- Lower half of a quadcopter's removable battery case, with the grip it is pulled out by.
- Datum: under the middle of the case's leading face; y toward the tail.
- Cell: 15 × 38 × 8.5 mm from y = 9.5, on a floor at z = 0.8; its circuit, 13 × 3 × 5.5, lies just ahead.
- Socket: 5.6 × 4.2 × 3.0 mm, centred at z = 4.6 behind the front wall, free by 0.1. Two blades, 0.8 × 1.8, enter at x = ±1.25.
- Lid: meets the tray at z = 7.5, 17 × 51.5 mm outside. Hooks 2.4 wide at y = 3.6 and 49.0 on both sides catch at z = 5.2, reaching x = ±8.1.
- Bay: 17.4 mm wide, 11.1 high. A 12 mm wide catch, 1.3 high, rises behind y = 51.5. The craft ends at y = 68.7; its mouth is open below.
- Pull: 9 N. The cell may overheat.
- 200,000 a year, plus spares.

A lithium cell asks for a case that doesn't feed a fire, so the tray is moulded in flame-retardant polypropylene with 0.8 mm walls.

The rear edge is square at y = 51.5, because the bay's catch holds it there. Behind it a hood, 14.4 mm wide, runs on to y = 68.6, just inside the craft. It is open below and starts 3.7 mm up, so it passes over the catch, and its end wall is the lip for a fingertip. Its roof begins as a ramp and finds its way in under the mouth's edge.

The nose is ramped below, 2.2 mm long and 1.0 mm high, to climb into the bay.

Inside, a cradle leaves the socket 0.1 mm of float, so it centres itself on the blades. The wall behind the cradle also stops the cell's circuit, and a rib stops the cell's tail. Four windows in the sides take the lid's hooks, and the mould forms them without slides.

CAD program (CadQuery, mm):

```python
"""Battery tray. Its tail is a hood, whose end wall is the lip that the pack is pulled by."""

import math
import cadquery as cq

SIDES = (1, -1)
CAGE = 105.4
RIM_Z = 14.5
DRAFT = 1.0
RIB_DRAFT = 0.6
BELLY_Z = 10.0
TUB_WALL = 0.8
BAY_FRONT = -16.1
RIB = 0.9
HEADER_PITCH = 2.5
HEADER_PIN = (0.8, 1.8)
CONTACT_Z = 15.4
PACK_W, PACK_L, PACK_H, PACK_WALL, TRAY_H = 17.0, 51.5, 10.8, 0.8, 7.5
PACK_Y, FLOOR_Z = BAY_FRONT + 0.1, BELLY_Z + TUB_WALL
NOSE_RAMP = (2.2, 1.0)
CELL = (15.0, 38.0, 8.5)
CELL_Y = 9.5
CELL_HEAD = (13.0, 3.0, 5.5)                    # its protection board and folded tabs, under tape
CELL_PAD = (10.0, 24.0, 1.0)
HOOKS_Y = (3.6, 49.0)
HOOK_W = 2.4
HOOK_L = 6.0
BARB_H = 1.2
HOOK_PLAY = 0.05
PULL_W, PULL_TOP, PULL_RAMP, PULL_END = 14.4, 10.2, 5.0, CAGE / 2 - 0.1 - PACK_Y
PACK_SOCKET, SOCKET_FLOAT = (5.6, 4.2, 3.0), 0.1


def block(x0, x1, y0, y1, z0, z1, draft):
    """A block that narrows by its draft from z0 toward z1."""
    return (
        cq.Workplane("XY", origin=((x0 + x1) / 2, (y0 + y1) / 2, z0))
        .rect(abs(x1 - x0), abs(y1 - y0))
        .extrude(z1 - z0, taper=draft)
    )


def side_view(corners, half_width):
    """An outline (y, z), drawn out to both sides."""
    return cq.Workplane("YZ").polyline(corners).close().extrude(half_width, both=True)


CONTACT_H, LID_Z = CONTACT_Z - FLOOR_Z, PACK_H - PACK_WALL
CATCH_H = LID_Z - HOOK_L + BARB_H               # where the lid's barbs catch


def pack_half(wall, end):
    """The outer body, or the room inside a wall, from the seam between tray and lid to a height."""
    outline = cq.Sketch().rect(PACK_W - 2 * wall, PACK_L - 2 * wall).vertices().fillet(1.2 - wall)
    return (
        cq.Workplane("XY", origin=(0, PACK_L / 2, TRAY_H))
        .placeSketch(outline)
        .extrude(end - TRAY_H, taper=RIB_DRAFT)
    )


def tray_body(wall):
    """The tray's outer body, or its room. Its nose is ramped below, and its rear edge is square for the latch."""
    length, height = NOSE_RAMP
    lift = wall * math.hypot(length, height) / length
    ramp = side_view([(-length, 2 * height + lift), (-length, lift - height), (2 * length, lift - height)], PACK_W)
    return pack_half(wall, wall).cut(ramp)


def hook_windows():
    return [
        block(side * (PACK_W / 2 - PACK_WALL - 0.2), side * PACK_W, y - HOOK_W / 2 - 0.2, y + HOOK_W / 2 + 0.2, 0, CATCH_H + HOOK_PLAY, DRAFT)
        for side in SIDES
        for y in HOOKS_Y
    ]


def contact_window():
    half = HEADER_PITCH / 2 + HEADER_PIN[0]
    return block(-half, half, -1, PACK_WALL + 0.3, 0, CONTACT_H + HEADER_PIN[1] / 2 + 0.3, DRAFT)


def hood(wall):
    """The hood at the tray's tail, or its room, open below. Its roof starts as a ramp, so that it catches on no edge of the mouth."""
    half, foot, start = PULL_W / 2 - wall, RIM_Z - FLOOR_Z, PACK_L if wall else PACK_L - PACK_WALL
    outline = [
        (start, foot),
        (PULL_END - wall, foot),
        (PULL_END - wall, PULL_TOP - wall),
        (PACK_L + PULL_RAMP + wall / 4, PULL_TOP - wall),
        (PACK_L + 0.1 + wall / 4, TRAY_H - wall),
        (start, TRAY_H - wall),
    ]
    if wall:
        body = block(-half, half, start, PULL_END - wall, foot, PULL_TOP, RIB_DRAFT)
    else:
        lower, upper = (block(-half, half, start - 1, PULL_END, TRAY_H, end, RIB_DRAFT) for end in (foot, PULL_TOP))
        body = lower.union(upper)
    return body.intersect(side_view(outline, PULL_W))


width, depth, height = (size + 2 * SOCKET_FLOAT for size in PACK_SOCKET)
tray = tray_body(0).union(hood(0)).cut(hood(PACK_WALL)).cut(tray_body(PACK_WALL))

# A cradle in which the socket floats to meet the blades, with a wall behind it that also ends the cell's room
back = PACK_WALL + depth
tray = tray.union(block(-width / 2 - 1.1, width / 2 + 1.1, back, CELL_Y - CELL_HEAD[1] - 0.2, PACK_WALL, CONTACT_H + height / 2 + 0.5, RIB_DRAFT))
for side in SIDES:
    tray = tray.union(block(side * (width / 2 - 0.7), side * (width / 2 + 0.2), PACK_WALL - 0.2, back + 0.2, PACK_WALL, CONTACT_H - height / 2, RIB_DRAFT))
    tray = tray.union(block(side * width / 2, side * (width / 2 + RIB), PACK_WALL - 0.2, back + 0.2, PACK_WALL, CONTACT_H + height / 2, RIB_DRAFT))
end = CELL_Y + CELL[1] + 0.2
tray = tray.union(block(-CELL_PAD[0] / 2, CELL_PAD[0] / 2, end, end + RIB, PACK_WALL, CONTACT_H + 1, RIB_DRAFT))
for window in [contact_window(), *hook_windows()]:
    tray = tray.cut(window)

result = tray
```
